The last and most heavily loaded mesh of a microscope's fine-focus drive needs a pinion that turns 3.5 times for each turn of a brass wheel with 42 teeth, module 0.4, 20 degrees and shift -0.3, on axes 10.8 mm apart. Taking the wheel's inner face as zero, its teeth reach to 3 mm; a knob's web with a 6.2 mm hole, through which the pinion is fitted, lies from 3.5 to 6.5 mm; an acetal gear with a 2.93 mm bore, which drives the pinion and has its bearing journal in that hole, covers 3.7 to 12.9 mm; another wheel turns 2.1 mm from the pinion's axis between 13.3 and 15.3 mm; and a steel plate with a 2.5 mm bearing hole lies from 18.1 to 19.6 mm. The wheel takes up to 300 N mm, in grease and at hand speed, and 20,000 pinions are used a year.

At 300 N mm the teeth carry 300 / 8.4 = 36 N. With a form factor of about 0.3 that is 36 / (3 x 0.4 x 0.3) = 100 MPa at the root, so the pinion is steel, a free-cutting grade that turns and hobs easily.

The ratio asks for 12 teeth. So few would be undercut at 20 degrees, and a shift of +0.3 prevents it while matching the wheel's -0.3. The teeth are 5.84 mm over their tips and pass the 6.2 mm hole. They are 3.7 mm long, and cover the wheel's full width.

Teeth and shank are one piece. The shank is 3 mm thick, which clears the neighbouring wheel by 0.6 mm and sees 16 x 86 / (3.14 x 27) = 16 MPa in torsion. A ten-line knurl from 7.5 to 12.9 mm drives it in the acetal. It stays out of the journal, which it would swell. The end is turned down to 2.46 mm, to run in the plate, and the whole is blackened.

The model, in CadQuery:

```python
"""Second planet pinion. The wheel's inner face, zero in the brief, is at z = 29.5 here; z rises toward the steel plate."""

from math import acos, cos, degrees, pi, radians, sin, tan
import cadquery as cq

SHEET = 1.52
RUN = 0.04
MODULE, BACKLASH = 0.4, 0.05
WEB_Z = (33, 36)
PINION = (12, 0.3)
SUN_Z = (29.5, 32.5)
SECOND_Z = (39.8, 42.4)
DISC_Z = 47.6
DISC_BORE = 2.5


def polar(r, angle):
    return r * cos(radians(angle)), r * sin(radians(angle))


def gear(plane, teeth, shift=0):
    """Involute outline at 20 degrees, with a tooth on +x."""
    pitch_r = MODULE * teeth / 2
    base, root, tip = pitch_r * cos(radians(20)), pitch_r + MODULE * (shift - 1.25), pitch_r + MODULE * (shift + 1)
    low = max(base, root + 0.1)
    middle = (low + tip) / 2

    def involute(r):
        a = acos(min(1, base / r))
        return tan(a) - a

    def half(r):
        thickness = MODULE * (pi / 2 + 2 * shift * tan(radians(20))) - BACKLASH
        return degrees(thickness / (2 * pitch_r) + involute(pitch_r) - involute(r))

    def side(k, r, way):
        return polar(r, k * 360 / teeth + way * half(max(r, low)))

    profile = plane.moveTo(*side(0, root, -1))
    for k in range(teeth):
        if k:
            profile = profile.lineTo(*side(k, root, -1))
        profile = (
            profile.lineTo(*side(k, low, -1))
            .threePointArc(side(k, middle, -1), side(k, tip, -1))
            .lineTo(*side(k, tip, 1))
            .threePointArc(side(k, middle, 1), side(k, low, 1))
            .lineTo(*side(k, root, 1))
        )
    return profile.close()


SECOND_PINION_Z = (SUN_Z[0], WEB_Z[0] + 0.2)
SECOND_SHANK = 3
SECOND_PIVOT = DISC_BORE - RUN
SECOND_KNURL = (SECOND_SHANK, WEB_Z[1] + 1, SECOND_Z[1], 10)

shank = (
    cq.Workplane("XY", origin=(0, 0, SECOND_PINION_Z[1]))
    .circle(SECOND_SHANK / 2)
    .extrude(DISC_Z - 0.15 - SECOND_PINION_Z[1])
)
pivot = (
    cq.Workplane("XY", origin=(0, 0, DISC_Z - 0.15))
    .circle(SECOND_PIVOT / 2)
    .extrude(SHEET + 0.15)
)
pinion = shank.union(pivot)

d, low, high, lines = SECOND_KNURL
groove = (
    cq.Workplane("XY", origin=(0, 0, low))
    .polyline([(d / 2 - 0.25, 0), (d / 2 + 0.1, -0.35), (d / 2 + 0.1, 0.35)])
    .close()
    .extrude(high - low)
)
for k in range(lines):
    pinion = pinion.cut(groove.rotate((0, 0, 0), (0, 0, 1), k * 360 / lines))

toothed = gear(cq.Workplane("XY", origin=(0, 0, SECOND_PINION_Z[0])), *PINION).extrude(
    SECOND_PINION_Z[1] - SECOND_PINION_Z[0]
)

result = pinion.union(toothed)
```
